- Closes a gait trainer's cabinet from below at one front corner, so that fingers cannot reach in beside the moving arm.
- Datum: x from the machine's middle, y to the rear from the front panel.
- It rests on a sill that spans x = 228 to 375 and y = -45 to 5. The sill's long edges are rounded by 3 mm, so its top is flat from y = -42 to 2. The cabinet's shell hangs 16 mm above that top.
- A moving arm passes beside the sill with its flank at x = 222; the lane up to x = 228 is kept free for it.
- A post stands behind the sill, x = 244 to 274, from y = 5.
- A guard lies behind and outside the post; its edge runs from (278, 12) to (328, 78). There it stands upright to 24 mm above the sill's top, 8 mm up inside the shell, and so closes the gap under the shell; between post and arm a brush does.
- Left and right corners are mirror images; one piece for each, 60 a year in all.
- Load: the push of a hand.

Nothing but a hand loads this plate, so 1.5 mm aluminium 5052 is enough. It is laser-cut and powder coated.

The front part is a strip from x = 228 to 320 that lies on the sill's flat top for 30 mm of its depth. That is ample area for bonding, and the sill needs no holes. Its inner edge stops where the arm's lane begins, and its rear edge stays 1 mm off the post.

Outside the post, a triangular tongue reaches back to y = 58 at its rounded tip and fills the corner. Its slanting edge follows the guard's edge at about 4.5 mm, too narrow for a finger, and leaves room for both parts' tolerances.

The plate is flat with no marked face, so turned over it fits the opposite corner.

CAD program (FreeCAD, mm):

```python
"""Sill cover."""

import math

import FreeCAD as App
import Part
from FreeCAD import Vector

POST_TUBE = (30, 40, 2)  # posts and their bearers
POST_X = 259
POST_Y = (25, 1005)
SILL_COVER = (320, -28, 60)  # outer end, front and rear edge of the plates that close the cabinet's front corners from below
LANE = (156, 228)  # the arms pass between these x
PAN_T = 1.5


def corner(before, at, after):
    """Start, middle and end of the arc that rounds a corner (u, v, radius)."""
    p = Vector(*at[:2])
    a, b = (Vector(*before[:2]) - p).normalize(), (Vector(*after[:2]) - p).normalize()
    half = a.getAngle(b) / 2
    return p + a * (at[2] / math.tan(half)), p + (a + b).normalize() * (at[2] / math.sin(half) - at[2]), p + b * (at[2] / math.tan(half))


def outline(points):
    """A face through corners (u, v), or (u, v, radius) where they are rounded."""
    arcs = [corner(points[k - 1], p, points[(k + 1) % len(points)]) if len(p) > 2 else (Vector(*p),) for k, p in enumerate(points)]
    edges = []
    for arc, following in zip(arcs, arcs[1:] + arcs[:1]):
        if len(arc) > 1:
            edges.append(Part.Arc(*arc).toShape())
        if (following[0] - arc[-1]).Length > 1e-6:
            edges.append(Part.LineSegment(arc[-1], following[0]).toShape())
    return Part.Face(Part.Wire(edges))


SKIRT_IN = POST_X + POST_TUBE[0] / 2 + 4

(out, front, rear), post = SILL_COVER, POST_Y[0] - POST_TUBE[1] / 2 - 1
profile = outline([(LANE[1], front, 2), (out, front, 3), (out, rear, 1), (SKIRT_IN, post), (LANE[1], post, 2)])
cover = profile.translated(Vector(0, 0, -PAN_T / 2)).extrude(Vector(0, 0, PAN_T))

result = cover
Part.show(result)
```
